The lower side of a delivery vehicle is closed by two half panels that meet at mid-length with a 1 mm gap; this one covers the right rear wheel and, turned round, the left front one, which also steers. From mid-length and the ground, it ends at 756 mm, its top at 529, and its inner face stands 416 from the vehicle's centre line, glued along its top and outer end to a frame 2 mm behind it. The tyre, 440 across and 134 wide, has its centre at 450, 220 high and 343 from the centre line, and rises by 33; the front one rises by 30, and turns by up to 32 degrees about an upright axis 275 from the centre line; a 55 mm deep liner will be welded round the wheel opening, and a frame tube at 160 offers a screw point on its underside, 162 high and 340 from the centre line.

It is one piece of 1.21 mm 5052, laser cut and folded twice. The face is flat from 529 down to 225 mm. Below that it leans in by 36 mm, and at 162 it turns inward as a flange that ends 88 mm behind the face, far enough to pass under the tube. A 6.6 mm hole there lets a 4.8 mm screw find its place although the glued side and the welded frame never agree exactly.

The wheel opening has a radius of 268 mm about a point 225 high. With the wheel straight, that leaves 48 mm beside the tyre, and 20 above it at full bump. Steered, the front tyre's shoulder comes within 31 mm of the liner's inner edge, and within 10 at full lock and full bump, so it still clears. Over the opening a 36 mm strip remains, which the welded liner and the glued frame stiffen.

Beyond the wheel only a 38 mm wide leg is left. It stops just above the lower fold, since it has no screw to reach. Edges are brushed, and panel and liner are powder coated together after welding.

CAD program (build123d, mm):

```python
"""Skirt B."""

import math
from build123d import *

WIDTH = 835
WHEELBASE = 900
SKIN = 1.21
LOOSE = {5: 6.6, 6: 8, 8: 10}  # clearance holes against a pattern that is drilled in the welded frame
EDGE_BREAK = 0.25  # cut edges that hands meet are brushed, on pieces too large for the tumbler
FACE_X = WIDTH / 2 - SKIN  # inner face of the white panels, over the green frames and their bond
SEAM = 1
PANEL_Y = 756
SILL_Z = 160
CREASE_Z = 225
SKIRT_Z = 529
SILL_TUCK = 36
WHEEL_ARCH_R = 268
SKIRT_TOE_X = 328
SKIRT_SCREW_X = 340
LOW_Z = 162
BAY_Y = 160
DOWN = (Align.CENTER, Align.CENTER, Align.MAX)


def at(origin, z_dir=(0, 0, 1), x_dir=None):
    """A place whose z axis points along z_dir."""
    return Location(Plane(origin, x_dir=x_dir or ((0, 1, 0) if z_dir[0] else (1, 0, 0)), z_dir=z_dir))


def outline(points):
    """A face through the corners (x, y), or (x, y, radius) where one is rounded."""
    spots, runs = [Vector(p[0], p[1]) for p in points], []
    for k, point in enumerate(points):
        here, radius = spots[k], point[2] if len(point) > 2 else 0
        back, on = (spots[k - 1] - here).normalized(), (spots[(k + 1) % len(spots)] - here).normalized()
        half = math.radians(back.get_angle(on)) / 2
        reach = radius / math.tan(half) if radius else 0
        runs.append((here + back * reach, here + (back + on).normalized() * (radius / math.sin(half) - radius) if radius else None, here + on * reach))
    edges = []
    for (start, crown, end), following in zip(runs, runs[1:] + runs[:1]):
        if crown is not None:
            edges.append(Edge.make_three_point_arc(start, crown, end))
        if (following[0] - end).length > 1e-6:
            edges.append(Edge.make_line(end, following[0]))
    face = Face(Wire(edges))
    return face if face.normal_at().Z > 0 else -face


def folded(points, t):
    """Section of a folded sheet: one face runs through points, the metal lies on its left, and the inner radius is t unless a point names one."""
    spots = [Vector(p[0], p[1]) for p in points]
    ways = [(b - a).normalized() for a, b in zip(spots, spots[1:])]
    near, far = [], []
    for k, spot in enumerate(spots):
        before, after = ways[max(k - 1, 0)], ways[min(k, len(ways) - 1)]
        across = spot + Vector(-before.Y - after.Y, before.X + after.X) * (t / (1 + before.dot(after)))
        inner, turn = points[k][2] if len(points[k]) > 2 else t, before.cross(after).Z
        radii = (0, 0) if abs(turn) < 1e-9 else (inner + t, inner) if turn > 0 else (inner, inner + t)
        near.append((spot.X, spot.Y, radii[0]))
        far.append((across.X, across.Y, radii[1]))
    return outline(near + far[::-1])


def cut_edges(panel):
    """Both edges of each cut in a sheet. Round holes, which fasteners and fittings fill, are left out."""
    sides = {}
    for face in panel.faces():
        for edge in face.edges():
            sides.setdefault(edge, []).append(face)
    smooth = {edge for edge, faces in sides.items() if faces[0].normal_at(edge @ 0.5).dot(faces[-1].normal_at(edge @ 0.5)) > 0.999}
    skins = list(panel.faces().sort_by(SortBy.AREA)[-2:])
    for face in skins:  # on round the bends
        skins += {other for edge in face.edges() if edge in smooth for other in sides[edge]} - set(skins)
    return [edge for edge, faces in sides.items() if edge not in smooth and not edge.is_closed and any(face in skins for face in faces)]


def skirt(hand):
    """Half of a white side, from the middle seam toward hand * x; y is the height above the floor, z = 0 its inner face."""
    toe = SKIRT_TOE_X - FACE_X
    wheel, r = hand * WHEELBASE / 2, WHEEL_ARCH_R
    with BuildPart() as panel:
        section = folded([(LOW_Z, toe), (LOW_Z, -SILL_TUCK), (CREASE_Z, 0), (SKIRT_Z, 0)], SKIN)
        extrude(Pos(hand * SEAM / 2, 0, 0) * (Plane.YZ * section), PANEL_Y - SEAM / 2, dir=(hand, 0, 0))
        extrude(outline([(wheel - r, SILL_Z - 5), (wheel + r, SILL_Z - 5), (wheel + r, CREASE_Z + r, r), (wheel - r, CREASE_Z + r, r)]), 2 * -toe, both=True, mode=Mode.SUBTRACT)
        along = Vector(0, CREASE_Z - LOW_Z, SILL_TUCK).normalized()
        with Locations(at(Vector(hand * PANEL_Y, LOW_Z, -SILL_TUCK) + along * 3, tuple(along), (1, 0, 0))):  # the narrow end stops short of the toe
            Box(2 * (PANEL_Y - WHEELBASE / 2), -4 * toe, -2 * toe, align=DOWN, mode=Mode.SUBTRACT)
        with Locations(at((hand * BAY_Y, LOW_Z, SKIRT_SCREW_X - FACE_X), (0, 1, 0))):
            Hole(LOOSE[5] / 2, 5)
    return panel.part


blank = skirt(-1)

with BuildPart() as panel:
    add(blank)
    chamfer(cut_edges(panel.part), EDGE_BREAK)

result = panel.part
```
